We need the bottom plate of a folding quadcopter's hub. Datum: hub centre, nose toward -y.

Four 14 mm square arms lie on it, clamped from above by a second plate. Each turns on an M3 screw 45 mm out on the diagonal. Another M3 screw, 24 mm further out, swings 45 degrees with the arm, toward the nose in front and the tail behind, and must stop it at both ends. M2.5 spacers stand at (0, ±68) and (±60, 0).

Underneath hang four rail hangers, on 2.5 mm countersunk screws at x = ±23.5 and ±36.5, y = ±75.5; folded arms pass over them. Two leg pegs, 4 mm in x by 5 mm in y, rise into the plate at x = 22.2, y = -43 and 61. They arrive from 8.5 mm further toward -x and need 0.75 mm of float in y. Leads pass the middle.

Loads: 24 N up at each motor, 275 mm out, a proof load of twice full thrust; 123 N up or 81 N down at a hanger. Outdoors, 3,000 a year, and cheap.

Cost and 3,000 a year point to a routed sheet, so this is 2 mm phenolic laminate, 134 by 160 mm with cut corners.

Each arm gets a 3.4 mm pivot hole and a curved slot of the same width on a 24 mm radius. The slot's ends are the stops. The hanger holes are countersunk to 5.5 mm from above, so the arms fold over flush heads. I cut lightening windows only at the two sides; the ends, where the hangers load the sheet, have none.

The peg slots are 16.5 by 6.5 mm: long enough for the sideways approach, with 0.75 mm free at each side in y. A rounded 48 mm square in the middle, its sides toward the arms, passes the leads.

The weak point is bending where the arms enter. I estimate up to 64 MPa at 24 N and allow 50 MPa for a lasting load, so I count on about 18 N. Glass-epoxy would cure it, at a higher price. Phenolic will do: full thrust is 12 N and gives 32 MPa, and the 24 N proof is brief, at 64 MPa against the 100 MPa or so at which such sheet breaks.

CAD program (CadQuery, mm):

```python
"""Lower plate."""

import math
import cadquery as cq

SHEET = 2
ROUTED_R = 2  # corners of routed plates and their windows
M3_HOLE = 3.4
M25_HOLE = 2.9
COUNTERSINK_D = 5.5  # ISO 15065
PIVOT_R = 45  # hub centre to pivot, on the diagonal
BOLT_PITCH = 24  # pivot to lock screw
FOLD = 45  # folded, the arm lies along the rails
ARMS = {"front left": (225, 1), "front right": (315, -1), "rear right": (45, 1), "rear left": (135, -1)}
HUB_HALF_W = 67
LOWER_HALF_L, LOWER_NOSE, LOWER_SIDE = 80, 39, 54
HUB_CORNER_R = 4
WINDOW_R0, WINDOW_R1 = 45, 58  # ring of windows
WINDOW_RIB, WINDOW_ARM_RIB = 9, 21
LOWER_WAY = 48
LOWER_WAY_R = 10
HUB_SPACERS = [(0, -68), (60, 0), (0, 68), (-60, 0)]
RAIL_D = 10
RAIL_X = 30
HANGER_Y = 75.5
HANGER_SCREW_X = 6.5
ARCH_Y = (-43, 61)
HOOK_SEAT = RAIL_D + 0.1
HOOK_BACK = 4.5
HOOK_LIP = 3
HOOK_RELIEF = 0.5  # each leg arch hooks onto both rails: its right hook, at +x, stands so much back, and the left one alone locates it
PEG_W, PEG_T, PEG_PLAY = 4, 5, 0.75  # on the right hook: it stands free in a slot of the lower plate, and keeps the arch's place along the rails
UNHOOK = HOOK_LIP + RAIL_D / 2 + 0.5  # the sideways move that frees both rails
HOOKS_X = (-RAIL_X, RAIL_X - HOOK_RELIEF)
PEG_X = HOOKS_X[1] - (HOOK_SEAT + HOOK_BACK) / 2


def both_sides(points):
    """A closed outline from its right half."""
    return [*points, *((-x, y) for x, y in reversed(points) if x)]


def polar(radius, angle, centre=(0, 0)):
    return (centre[0] + radius * math.cos(math.radians(angle)), centre[1] + radius * math.sin(math.radians(angle)))


PIVOTS = {name: polar(PIVOT_R, heading) for name, (heading, _) in ARMS.items()}
HANGERS = [(sx * RAIL_X, sy * HANGER_Y) for sy in (-1, 1) for sx in (-1, 1)]
HANGER_SCREWS = [(x + s * HANGER_SCREW_X, y) for x, y in HANGERS for s in (-1, 1)]


def side_windows():
    """The windows beside the side ribs; the lower plate stays whole where the rails hang from it."""

    def span(radius):
        """Start, middle and end of a window's arc, from the side rib to the arm rib."""
        start = math.degrees(math.asin(WINDOW_RIB / 2 / radius))
        end = 45 - math.degrees(math.asin(WINDOW_ARM_RIB / 2 / radius))
        return [polar(radius, angle) for angle in (start, (start + end) / 2, end)]

    inner, outer = span(WINDOW_R0), span(WINDOW_R1)
    return (
        cq.Workplane("XY")
        .moveTo(*inner[0])
        .lineTo(*outer[0])
        .threePointArc(outer[1], outer[2])
        .lineTo(*inner[2])
        .threePointArc(inner[1], inner[0])
        .close()
        .extrude(SHEET)
        .edges("|Z")
        .fillet(ROUTED_R)
        .mirror("XZ", union=True)
        .mirror("YZ", union=True)
    )


def lock_slot(pivot, heading, sense):
    """The arc that the lock screw sweeps about its pivot as the arm folds."""
    r = M3_HOLE / 2
    middle, end = heading + sense * FOLD / 2, heading + sense * FOLD
    r0, r1 = BOLT_PITCH - r, BOLT_PITCH + r
    return (
        cq.Workplane("XY")
        .moveTo(*polar(r0, heading, pivot))
        .threePointArc(polar(r, heading - sense * 90, polar(BOLT_PITCH, heading, pivot)), polar(r1, heading, pivot))
        .threePointArc(polar(r1, middle, pivot), polar(r1, end, pivot))
        .threePointArc(polar(r, end + sense * 90, polar(BOLT_PITCH, end, pivot)), polar(r0, end, pivot))
        .threePointArc(polar(r0, middle, pivot), polar(r0, heading, pivot))
        .close()
        .extrude(SHEET)
    )


plate = (
    cq.Workplane("XY")
    .polyline(both_sides([(LOWER_NOSE, -LOWER_HALF_L), (HUB_HALF_W, -LOWER_SIDE), (HUB_HALF_W, LOWER_SIDE), (LOWER_NOSE, LOWER_HALF_L)]))
    .close()
    .extrude(SHEET)
    .edges("|Z")
    .fillet(HUB_CORNER_R)
)

plate = (
    plate.faces(">Z")
    .workplane(origin=(0, 0, SHEET))
    .pushPoints(list(PIVOTS.values()))
    .hole(M3_HOLE)
    .pushPoints(HUB_SPACERS)
    .hole(M25_HOLE)
    .pushPoints(HANGER_SCREWS)  # the heads lie sunk, so that the arms fold over them
    .cskHole(M25_HOLE, COUNTERSINK_D, 90)
)

plate = plate.cut(side_windows())
for name, (heading, sense) in ARMS.items():
    plate = plate.cut(lock_slot(PIVOTS[name], heading, sense))

way = (
    cq.Workplane("XY")
    .rect(LOWER_WAY, LOWER_WAY)
    .extrude(SHEET)
    .edges("|Z")
    .fillet(LOWER_WAY_R)
    .rotate((0, 0, 0), (0, 0, 1), 45)
)
peg_slots = (  # for the pegs of the leg arches
    cq.Workplane("XY")
    .pushPoints([(PEG_X - UNHOOK / 2, y) for y in ARCH_Y])
    .rect(PEG_W + UNHOOK + 2 * ROUTED_R, PEG_T + 2 * PEG_PLAY)
    .extrude(SHEET)
    .edges("|Z")
    .fillet(ROUTED_R)
)

result = plate.cut(way).cut(peg_slots)
```
